Protects the nose of a 3.9 kg rover that students drive into walls at up to 1 m/s, about 2 J. x is measured from the front axle, negative forward; z from the floor, with the wheels hanging at full droop. Standing on its springs, the rover is about 11 mm lower.

- Chassis plate: top at z = 67, reaching x = -36; countersunk 3 x 10 thread-forming screws from below at x = -30.5, y = ±11.5.
- Gearbox cover: two bosses ending at x = -26.5, with screw holes at y = ±8.5, z = 101, for 3 x 10 thread-forming screws with 5.3 mm heads, driven from the front.
- The wishbones' hinge pins, 3 mm thick, end at x = -25.55, y = ±19, z = 72; the foot must stay in front of them.
- With the wheels straight the tyres reach x = -67, and must not be the first to meet a flat wall.
- Steered tyres need the room outside y = ±65, and outside y = ±50 behind x = -55.
- A distance sensor looks forward over the nose; stay below z = 152.
- Dry halls and yards.
- 12 a year.

A blow of 2 J is best taken by something that bends. PA12 does, and printing makes the whole cage in one piece, with no tool for twelve a year.

Three cross bars, 5.6 mm thick, stand at z = 108, 124 and 140. The foremost point is x = -80.5, so a flat wall meets the bumper 13 mm before the straight tyres. The bars' ends sweep back 5 mm and are joined by uprights. The cage is 118 mm wide, inside the steered tyres' room, and its crest at z = 148.5 stays under the sensor's view.

Two ribs, 6 mm wide, carry the bars down to a foot on the plate. Two more run back to a flange on the gearbox cover. Fixing it at two heights keeps a hit on the upper bars from tearing out the foot's screws.

The flange's screws lie behind a thin sloping plate between the ribs, so 7 mm passages run through it for the driver.

The part in CadQuery (millimetres):

```python
"""Bumper. About the front axle, at its height above the floor."""

from math import atan2, degrees, hypot
import cadquery as cq

PLATE_Z = 64
PLATE_T = 3
NOSE_U = -36
FLOOR = PLATE_Z + PLATE_T
CLEAR = 3.4
PILOT = 2.3
SHAFT_Z = 90
BOX_R = 23.5
BUMPER_FEET, BUMPER_SCREWS, BUMPER_U = (-30.5, 11.5), (8.5, 11), -BOX_R - 3


def struts(plane, thickness, width, path):
    """Round-ended bars along a path, extruded from the workplane."""
    bars = plane
    for (u0, v0), (u1, v1) in zip(path, path[1:]):
        bars = (
            bars.pushPoints([((u0 + u1) / 2, (v0 + v1) / 2)])
            .slot2D(hypot(u1 - u0, v1 - v0) + width, width, degrees(atan2(v1 - v0, u1 - u0)))
            .extrude(thickness)
        )
    return bars


def upright(y):
    """A workplane facing -y."""
    return cq.Workplane("XZ", origin=(0, y, 0))


def both(u, v):
    return [(u, -v), (u, v)]


def pair(u, v):
    return [(-u, v), (u, v)]


stay = SHAFT_Z + BUMPER_SCREWS[1]
low, middle, high, crest, sweep = (-77, 108), (-73.5, 124), (-66.5, 140), (-62.5, 145), 5

bumper = cq.Workplane("XY")
for (nose, z), half in ((low, 52), (middle, 56), (high, 54)):
    rail = [(nose + sweep, -half), (nose, -28), (nose, 28), (nose + sweep, half)]
    bumper = bumper.union(struts(cq.Workplane("XY", origin=(0, 0, z - 2.8)), 5.6, 5.6, rail))
for s in (-1, 1):
    outer, inner = s * 53 + 3, s * 19 + 3
    bumper = (
        bumper.union(struts(upright(outer), 6, 6.4, [(u + sweep, z) for u, z in (low, middle, high)]))
        .union(struts(upright(inner), 6, 7, [(-33, FLOOR + 4), (-76, 103), low, middle, high, crest]))
        .union(struts(upright(inner), 6, 5, [(BUMPER_U - 3, stay), (-60, 108), (-76, 108)]))
    )
bumper = bumper.union(struts(upright(17), 34, 6, [high, crest]))
bumper = bumper.union(struts(upright(17), 34, 3, [(-35, FLOOR + 5), (-75, 102)]))

foot = (
    cq.Workplane("XY")
    .box(-BOX_R - 2.4 - NOSE_U, 44, 9, centered=(False, True, False))
    .edges("|Y")
    .fillet(1.5)
    .translate((NOSE_U, 0, FLOOR))
)
flange = cq.Workplane("XY").box(4, 44, 9).translate((BUMPER_U - 2, 0, stay))
bumper = bumper.union(foot).union(flange)

screws = pair(BUMPER_SCREWS[0], stay)
bumper = (
    bumper.cut(
        cq.Workplane("YZ", origin=(BUMPER_U - 4, 0, 0)).pushPoints(screws).circle(CLEAR / 2).extrude(4)
    )
    .cut(
        cq.Workplane("YZ", origin=(-90, 0, 0)).pushPoints(screws).circle(7 / 2).extrude(BUMPER_U - 4 + 90)
    )
    .cut(
        cq.Workplane("XY", origin=(0, 0, FLOOR)).pushPoints(both(*BUMPER_FEET)).circle(PILOT / 2).extrude(8)
    )
)

result = bumper
```
